- Wall of a removable cap over an open instrument pipe in a buoy's deck. An instrument hangs from the cap, about 6 kg in all.
- Datum: pipe axis, at the top of the boss round the pipe.
- Pipe: polyethylene, up to 226.4 mm outside and slightly oval, rising to 95 mm. A weld bead runs round its foot.
- Two M6 screws enter the pipe from opposite sides at 70 mm, through steel spacers 8 mm in diameter whose outer ends lie 131.2 mm from the axis.
- A polyethylene disc, 252 mm across and 10 mm thick, closes the top for good. Its underside lies at 100 mm.
- Sun, spray and boots.
- 50 a year.

The disc is polyethylene and stays on for good, so an HDPE skirt can be welded to it. The skirt is a plain ring, turned from thick-walled tube and then cross-drilled.

The 231.4 mm bore is 5 mm over the largest pipe, which lets it pass an oval one. At the foot it opens by a 10 mm chamfer that leads it on and clears the weld bead.

The outside is 262 mm, which makes the wall 15.3 mm thick. That is enough for a recess 10 mm deep at the top, with a ledge about 10 mm wide under the disc and a rim of 4.9 mm round it.

The two cross-holes are 8.5 mm, so the spacers pass through. The skirt ends 0.2 mm short of the spacers' outer ends, so each screw clamps steel and the plastic cannot creep away under its head.

The part in FreeCAD (millimetres):

```python
"""Cap skirt."""

import FreeCAD as App
import Part
from FreeCAD import Vector

BUSH_CHAMFER = 1
WELD_PLAY = 0.2
WELL_BOSS_Z = 405
PIPE_D = 226.4
CAP_D, CAP_HEIGHT, CAP_TOP_D, CAP_TOP_T, CAP_SCREW_Z = 262, 110, 252, 10, 475
CAP_PLAY, CAP_LEAD = 5, 10  # it passes an oval pipe, and the lead-in clears the weld at the foot of the pipe
SPACER_HOLE = 8.5


bore, seat, rim = (PIPE_D + CAP_PLAY) / 2, (CAP_TOP_D + WELD_PLAY) / 2, CAP_D / 2
corners = [(bore + CAP_LEAD, 0), (rim, 0), (rim, CAP_HEIGHT - BUSH_CHAMFER), (rim - BUSH_CHAMFER, CAP_HEIGHT), (seat, CAP_HEIGHT),
           (seat, CAP_HEIGHT - CAP_TOP_T), (bore, CAP_HEIGHT - CAP_TOP_T), (bore, CAP_LEAD)]
profile = Part.Face(Part.makePolygon([Vector(x, 0, z) for x, z in corners + corners[:1]]))
skirt = profile.revolve(Vector(0, 0, 0), Vector(0, 0, 1), 360)
skirt = skirt.cut(Part.makeCylinder(SPACER_HOLE / 2, 2 * CAP_D, Vector(0, -CAP_D, CAP_SCREW_Z - WELL_BOSS_Z), Vector(0, 1, 0)))

result = skirt
Part.show(result)
```
